At the end of a drone's arm, a motor pod hangs under a 25 mm tube. We need the pod's upper half, which clamps the tube and carries a satellite antenna. Datum: tube axis over the motor, x outward, z up, mm. The tube ends at x -10. The pod's rim lies at z 0, 31 wide, with its outer face at x 28.5, leaning inward by 4° as it rises. Its four pillars at x -33 and -17, y ±15.8, take 2.2 mm thread-forming screws. The motor lifts 45 N. A lamp 13 wide rises in the outer face to z 10, and behind it a printed aerial, 14 wide, reaches z 21; both lean with the face. The antenna's floor sits at z 25 on two 2.2 mm screws at (16, ±9.5), and its cable passes at (10, 0). Radio must pass through the walls. Rain, -20 to 50 °C; a sealant that peels for service beds the part on pod and lamp. Yearly need: 40,000.

An aerial works inside this part, so metal and carbon-filled plastic are out. Polycarbonate lets radio through and is tough in the cold. It is injection moulded, with 1.8 mm walls round the post.

The inner end is half a sleeve, 2.3 mm thick, over the tube. Its underside stays 0.4 mm clear of the pod's half, so the four screws pull on the tube before the plastic faces can meet. Ribs arch over the sleeve from screw to screw and stiffen it where the clamp force bends it. The screw heads sit only 3.2 mm above the joint, at the bottom of deep wells, so little plastic lies under them.

The post is hollow and open below for the aerial, with a window for the lamp in its outer face. Its roof at z 25 has two bosses for the antenna's screws and an 8 mm cable hole. One core forms the hollow, the tube's seat and the window.

The part in FreeCAD (millimetres):

```python
"""Rear mast."""

import math
import FreeCAD as App
import Part
from FreeCAD import Vector

DRAFT = 1.0
WALL = 1.8  # covers and shells
PILOT, CLEAR, BOSS, HEAD_ROOM = 1.8, 2.6, 4.8, 4.8  # 2.2 mm thread-forming screws
TUBE_D = 25
POD_LEAN = 4
POD_HALF, POD_OUTER, CLAMP_END, TUBE_END, CLAMP_R = 15.5, 28.5, -39, -10, 14.8
CLAMP_SCREWS = [(x, y) for x in (-33, -17) for y in (-15.8, 15.8)]
CLAMP_SEAT, CLAMP_BOSS, CLAMP_SLIT = 3.2, 7.4, 0.4
LAMP_WIDTH = 13
LAMP_TOP = 10
REAR_MAST_TOP = 25
CAP_X = 16
DISH_SCREWS = [(CAP_X, -9.5), (CAP_X, 9.5)]


def tan(degrees):
    return math.tan(math.radians(degrees))


def span(level, u0, u1, v0, v1, radius=0):
    """The edges of a level rectangle, in order, with rounded corners if it has a radius."""
    r, k = radius, radius * (1 - math.sqrt(0.5))
    sides = [
        (Vector(u0 + r, v0, level), Vector(u1 - r, v0, level)),
        (Vector(u1, v0 + r, level), Vector(u1, v1 - r, level)),
        (Vector(u1 - r, v1, level), Vector(u0 + r, v1, level)),
        (Vector(u0, v1 - r, level), Vector(u0, v0 + r, level)),
    ]
    middles = [(u1 - k, v0 + k), (u1 - k, v1 - k), (u0 + k, v1 - k), (u0 + k, v0 + k)]
    edges = []
    for i, (a, b) in enumerate(sides):
        edges.append(Part.LineSegment(a, b).toShape())
        if radius:
            edges.append(Part.Arc(b, Vector(*middles[i], level), sides[(i + 1) % 4][0]).toShape())
    return edges


def pad(diameter, places, start, end, draft=DRAFT):
    """Round pads along z. They have their size at the start, and narrow by the draft toward the end."""
    height = abs(end - start)
    way = Vector(0, 0, math.copysign(1, end - start))
    solids = []
    for x, y in places:
        base = Vector(x, y, start)
        if draft:
            solids.append(Part.makeCone(diameter / 2, diameter / 2 - height * tan(draft), height, base, way))
        else:
            solids.append(Part.makeCylinder(diameter / 2, height, base, way))
    return solids


def blend(*sections):
    """A ruled loft through sections with like edges; flat walls stay flat."""
    faces = [Part.Face(Part.Wire(sections[0])), Part.Face(Part.Wire(sections[-1]))]
    for low, high in zip(sections, sections[1:]):
        for a, b in zip(low, high):
            if isinstance(a.Curve, Part.Line):
                a0, a1 = [v.Point for v in a.Vertexes]
                b0, b1 = [v.Point for v in b.Vertexes]
                faces.append(Part.Face(Part.makePolygon([a0, a1, b1, b0, a0])))
            else:
                faces.append(Part.makeRuledSurface(a, b))
    solid = Part.Solid(Part.Shell(faces))
    solid.fix(1e-6, 1e-6, 1e-3)
    return solid


def hollow(solid, room, ceiling, radius):
    """Cuts a room whose walls meet its ceiling in a radius."""
    solid = solid.cut(room)
    return solid.makeFillet(radius, [e for e in solid.Edges if abs(e.CenterOfMass.z - ceiling) < 0.01])


def turned(profile, angle=360):
    """Revolves a profile of (radius, level) corners about the x axis."""
    points = [Vector(level, radius, 0) for radius, level in profile]
    face = Part.Face(Part.makePolygon(points + points[:1]))
    return face.revolve(Vector(0, 0, 0), Vector(1, 0, 0), angle)


POD_CORNER = 7
POST_START = -6
SADDLE_END = TUBE_END + 2.6
CABLE_WAY = 10.5


def pod_section(level, start, half, inset=0.0):
    return span(level, start, POD_OUTER - level * tan(POD_LEAN) - inset, -half, half, POD_CORNER - inset)


def clamp_half():
    """Upper half of the sleeve round the arm tube, as a solid."""
    return turned([(0, CLAMP_END), (TUBE_D / 2, CLAMP_END), (CLAMP_R, CLAMP_END + 0.4), (CLAMP_R, SADDLE_END - 0.2), (CABLE_WAY, SADDLE_END), (0, SADDLE_END)], 180)


def tube_seat():
    return turned([(0, CLAMP_END - 1), (TUBE_D / 2, CLAMP_END - 1), (TUBE_D / 2, TUBE_END), (CABLE_WAY, TUBE_END + 0.1), (CABLE_WAY, POST_START + 5), (0, POST_START + 5)])


def lamp_window(end):
    d = end * tan(DRAFT)
    return blend(
        span(0, POD_OUTER - 4, POD_OUTER + 6, -LAMP_WIDTH / 2, LAMP_WIDTH / 2),
        span(end, POD_OUTER - 4 + d, POD_OUTER + 6 - d, -LAMP_WIDTH / 2 + d, LAMP_WIDTH / 2 - d),
    )


def mast(sections, roof):
    """The upper half of the tube clamp with its antenna post. Sections: level, inner end, half width."""
    top = sections[-1][0]
    post = blend(*[pod_section(*s) for s in sections])
    post = post.fuse(clamp_half()).removeSplitter()
    for x, _ in CLAMP_SCREWS[::2]:  # ribs over the sleeve, from screw to screw
        post = post.fuse(turned([(CLAMP_R - 0.5, x + 1.3), (CLAMP_R + 1.4, x + 0.8), (CLAMP_R + 1.4, x - 0.8), (CLAMP_R - 0.5, x - 1.3)], 180))
    post = post.fuse(pad(CLAMP_BOSS, CLAMP_SCREWS, 0, 12)).removeSplitter()
    room = blend(*[pod_section(min(z, top - roof), start + WALL, half - WALL, WALL) for z, start, half in sections])
    post = hollow(post, room, top - roof, WALL / 2)
    post = post.cut(tube_seat())
    post = post.cut(lamp_window(LAMP_TOP))
    post = post.cut(pad(HEAD_ROOM + 0.1, CLAMP_SCREWS, 14, CLAMP_SEAT))
    post = post.cut(pad(CLEAR, CLAMP_SCREWS, CLAMP_SEAT, 0, 0))
    slit = Part.makeBox(TUBE_END + 0.5 - (CLAMP_END - 1), 50, CLAMP_SLIT, Vector(CLAMP_END - 1, -25, 0))
    post = post.cut(slit)  # the screws close this slit on the tube
    return post.removeSplitter()


post = mast([(0, POST_START - 3, POD_HALF), (16, POST_START - 2.7, POD_HALF - 0.3), (REAR_MAST_TOP, POST_START + 3, 15)], WALL)
post = post.fuse(pad(BOSS, DISH_SCREWS, REAR_MAST_TOP - 1, REAR_MAST_TOP - 7)).removeSplitter()
post = post.cut(pad(PILOT, DISH_SCREWS, REAR_MAST_TOP, REAR_MAST_TOP - 6, 0) + pad(8, [(CAP_X - 6, 0)], REAR_MAST_TOP, REAR_MAST_TOP - 6, 0))

result = post.removeSplitter()
Part.show(result)
```
